- Job: one of four corner posts of a welded stand under a palletizing robot.
- Datum: centre of the post's lower end. A foot plate is welded there; the top plate is welded on 1056 mm higher.
- Rails, 80 mm square, are welded to two adjacent sides: centred 475 mm up on both, and 1016 mm up on one.
- One post carries an M8 earth screw 885 mm up. Another carries two cable clamps, 285 and 745 mm up, each on two M6 screws 40 mm apart across the post. All posts should be interchangeable.
- Load: 25 kN along the post. Sideways at the top: 3 kN in work and 8 kN if the robot hits its waist stop.
- Sway at 3 kN: under 0.3 mm, even without counting the rails.
- Indoors, dusty.
- 1200 a year.

Sway decides the section. With both ends held, 3 kN moves a 120 × 120 × 8 mm box by F·L³/12EI = 0.2 mm. An 80 × 6 mm box would move over 0.9 mm. Strength follows easily: 8 kN gives 4.2 kN m at the ends, at most 47 MPa whichever way it pushes, and the axial load adds 7 MPa.

S235 box section welds readily and only needs sawing to 1056 mm. Its 8 mm wall is thick enough to tap directly, so the M8 earth screw and the four M6 clamp screws need no nuts inside a closed tube.

All posts get the same holes, each group in a face of its own, so there is one part to saw, drill and stock. Two 16 mm holes at the rails' heights let hot gas out while the ends are welded shut.

CAD program (CadQuery, mm):

```python
"""Leg."""

import cadquery as cq

STAND_H = 1100
LEG, RAIL = 120, 80
LEG_WALL = 8
MID_RAIL_Z = 490
TOP_T = 30
SEAT_DEEP = 1
FOOT_T = 15
LEG_L = STAND_H + SEAT_DEEP - TOP_T - FOOT_T
HOSE_CLAMP_SPAN = 40

FLOOR_CLAMPS = (300, 760)
EARTH_STUD_Z = 900
side = LEG
wall = LEG_WALL
length = LEG_L

bore = (
    cq.Workplane("XY")
    .rect(side - 2 * wall, side - 2 * wall)
    .extrude(length)
    .edges("|Z")
    .fillet(wall)
)
tube = (
    cq.Workplane("XY")
    .rect(side, side)
    .extrude(length)
    .edges("|Z")
    .fillet(2 * wall)
    .cut(bore)
)

# earth stud
tube = (
    tube.copyWorkplane(cq.Workplane("XZ", origin=(0, -side / 2, 0)))
    .pushPoints([(0, EARTH_STUD_Z - FOOT_T)])
    .hole(8, 2 * wall)
)

# cable clamps
tube = (
    tube.copyWorkplane(cq.Workplane("ZY", origin=(-side / 2, 0, -FOOT_T)))
    .pushPoints([(z, y) for z in FLOOR_CLAMPS for y in (-HOSE_CLAMP_SPAN / 2, HOSE_CLAMP_SPAN / 2)])
    .hole(6, 2 * wall)
)

# vents
tube = (
    tube.copyWorkplane(cq.Workplane("YZ", origin=(side / 2, 0, 0)))
    .pushPoints([(0, MID_RAIL_Z - FOOT_T), (0, length - RAIL / 2)])
    .hole(16, 2 * wall)
)

result = tube
```
